Tightens a wire clamp at 1.6 N m, by cross or flat driver. Heights are from the terminal's wire face, on the screw's axis.

- Nut: M3.5 x 0.6. Its top is at -2.0 when pulled up on the two load poles, and at -1.2 on the two control poles. With the screw backed off it settles to -3.8.
- Pocket floor: -9.4.
- Wires: on the load poles one on each side, 3.1 mm across, in a mouth 9.4 mm wide. The control poles take thinner wires, in a mouth 7 mm wide.
- Clamp plate: 1 mm thick, hole 3.7 mm, with two lugs 3.0 mm apart. It must lift with the screw.
- Cover: a collar with a 6.3 mm bore, its lower end at +6.9, keeps the screw in. The cover only snaps on, so the screw must never push against it while still in the nut.
- 200,000 a year.

A plain M3.5 shank leaves (9.4 - 3.5) / 2 = 2.95 mm for a 3.1 mm wire. Waisted to 2.8 mm, it leaves 3.3. A second groove under the head, 1.3 mm long, holds the plate's lugs.

The pull is about 1.6 / (0.2 x 0.0035) = 2,300 N, or 370 MPa in the waist. With all the torque added as twist it is about 740 MPa, so the steel is hardened to class 10.9.

Length settles the safety of the cover. Collar to settled nut is 6.9 + 3.8 = 10.7 mm. A 1.5 mm head rim and a 9 mm shank take 10.5, so the thread is free 0.2 mm before the head touches.

The head is 7.2 mm across with a land 0.6 wide that stops at the collar, while its 6 mm dome enters the bore. It has a cross and a slot. Cold heading and thread rolling suit the number; the grooves are turned.

The model, in CadQuery:

```python
"""Terminal screw. Z is up from the underside of its head, not from the terminal's wire face."""

import cadquery as cq

CLAMP_T = 1
CLAMP_PLAY = 0.15
SCREW_D = 3.5
SCREW_L = 9
WAIST_D, NECK_L, BEAD_L, THREAD_START = 2.8, CLAMP_T + 2 * CLAMP_PLAY, 0.5, 4.9
SCREW_GROOVES = [(-THREAD_START, -NECK_L - BEAD_L), (-NECK_L, 0)]  # the waist, and the clamp plate's neck
HEAD_D = 7.2
HEAD_RIM = 1.5
HEAD_H = 2.8
HEAD_LAND = 0.6
CROSS, CROSS_DEPTH, CONE_D, DRIVE_SLOT = (4.4, 1.1), 1.9, 3, (0.9, 1.3)


def screw_section(shank):
    """Half of a terminal screw: a domed head with a land that meets the collar, on a shank that is given from its tip up."""
    floor = HEAD_H - CROSS_DEPTH
    return (
        cq.Workplane("XZ")
        .polyline([(CONE_D / 2, HEAD_H), (CROSS[1] / 2 - 0.1, floor), (0, floor), (0, -SCREW_L), *shank,
                   (HEAD_D / 2, 0), (HEAD_D / 2, HEAD_RIM), (HEAD_D / 2 - HEAD_LAND, HEAD_RIM)])
        .radiusArc((CONE_D / 2, HEAD_H), -2.5)
        .close()
    )


def cross_recess(length, width):
    top = cq.Workplane("XY", origin=(0, 0, HEAD_H))
    return top.rect(length, width).extrude(-CROSS_DEPTH).union(top.rect(width, length).extrude(-CROSS_DEPTH))


r = SCREW_D / 2
screw = screw_section([(r - 0.3, -SCREW_L), (r, 0.3 - SCREW_L), (r, 0)]).revolve(360, (0, 0), (0, 1))
for low, high in SCREW_GROOVES:
    groove = cq.Workplane("XY", origin=(0, 0, low)).circle(HEAD_D / 2).circle(WAIST_D / 2).extrude(high - low)
    screw = screw.cut(groove)

# The cross has upright walls
screw = screw.cut(cross_recess(*CROSS))
slot = cq.Workplane("XY", origin=(0, 0, HEAD_H)).rect(2 * HEAD_D, DRIVE_SLOT[0]).extrude(-DRIVE_SLOT[1])
screw = screw.cut(slot)

result = screw
```
